On a toy robot, a wheel's cross axle (4.8 mm across, ribs 1.8 mm) runs through a 5 mm hole in a beam. A gear on the outside stops it from sliding inward; this part stops it from sliding outward, against about 3 N from a skidding wheel. It bears on the beam's inner face, round a counterbore 6.2 mm across. From that face there are 16 mm to the next beam, and a motor's flat underside lies 3.8 mm above the axle's centre. Two of the six in each robot serve elsewhere as bump stops, struck on their side with about 32 N each. Children push it on and pull it off by hand, many times. The yearly need is 300,000.

The motor 3.8 mm above the axle and the 6.2 mm counterbore fix the diameter between them. At 7.2 mm the bush clears the motor by 0.2 mm and still bears on the beam's face instead of dropping into the recess.

It is 7.8 mm long, one grid pitch less play. Between two 1.2 mm flanges the waist drops to 6.7 mm, which gives fingertips an edge to pull on.

The cross bore has 0.05 mm of play along most of its length. Only a 1 mm ring in the middle grips: four crush ribs, 0.09 mm tight on the axle's crests. A tight bore all along would be too stiff for a child's hand. Flared mouths turn the axle's ribs into line.

Acetal springs back after each fitting and rubs dry on the beam. It is injection moulded, with two slides for the bore.

The part in CadQuery (millimetres):

```python
"""Bush."""

import cadquery as cq

PITCH = 8
PLAY = 0.1  # each side of an element stands this far inside its grid
BORE_PLAY = 0.05  # of an axle in a cross bore
RING_GRIP = 0.09  # of the ring of four crush ribs that holds it endwise
RING = 1
CRUSH_W = 0.25
AXLE_D = 4.8
AXLE_RIB = 1.8
THICK = PITCH - 2 * PLAY
LEAD_IN = 0.3
BUSH_D = 7.2
BUSH_WAIST = 6.4
BUSH_FLANGE = 1.2


def cross(length, less=0):
    """A cross axle of that length about z = 0, or a bore that much smaller."""
    rib = AXLE_RIB - less / 2
    return (
        cq.Workplane("XY")
        .box(PITCH, rib, length)
        .union(cq.Workplane("XY").box(rib, PITCH, length))
        .intersect(cq.Workplane("XY").circle((AXLE_D - less) / 2).extrude(length / 2, both=True))
    )


def cross_mouth():
    """The lead-in of a cross bore under the face z = 0: its flanks turn an axle's ribs into line."""
    top = AXLE_RIB / 2 + 2 * LEAD_IN
    bottom = top - 3 * LEAD_IN
    flanks = (
        cq.Workplane("YZ")
        .polyline([(-bottom, -2 * LEAD_IN), (bottom, -2 * LEAD_IN), (top, LEAD_IN), (-top, LEAD_IN)])
        .close()
        .extrude(PITCH / 2, both=True)
    )
    cone = cq.Solid.makeCone(
        AXLE_D / 2 - LEAD_IN, AXLE_D / 2 + 2 * LEAD_IN, 3 * LEAD_IN, pnt=cq.Vector(0, 0, -2 * LEAD_IN)
    )
    return flanks.union(flanks.rotate((0, 0, 0), (0, 0, 1), 90)).intersect(cq.Workplane(obj=cone))


def cross_bore(length, ring=RING):
    """Along z through a piece of that length, with its gripping ring about z = 0."""
    mouth = cross_mouth().translate((0, 0, length / 2))
    return (
        cross(length, -BORE_PLAY)
        # a crush rib bears on each crest of the axle
        .cut(cq.Workplane("XY").box(PITCH, CRUSH_W, ring))
        .cut(cq.Workplane("XY").box(CRUSH_W, PITCH, ring))
        .union(cross(ring, RING_GRIP))
        .union(mouth)
        .union(mouth.mirror("XY"))
    )


length = THICK

half, waist = length / 2, length / 2 - BUSH_FLANGE
result = (
    cq.Workplane("XZ")
    .polyline([
        (0, -half),
        (BUSH_D / 2, -half),
        (BUSH_D / 2, -waist),
        (BUSH_WAIST / 2 + 0.15, 0.3 - waist),
        (BUSH_WAIST / 2 + 0.15, waist - 0.3),
        (BUSH_D / 2, waist),
        (BUSH_D / 2, half),
        (0, half),
    ])
    .close()
    .revolve(360, (0, 0, 0), (0, 1, 0))
    .cut(cross_bore(length))
)
```
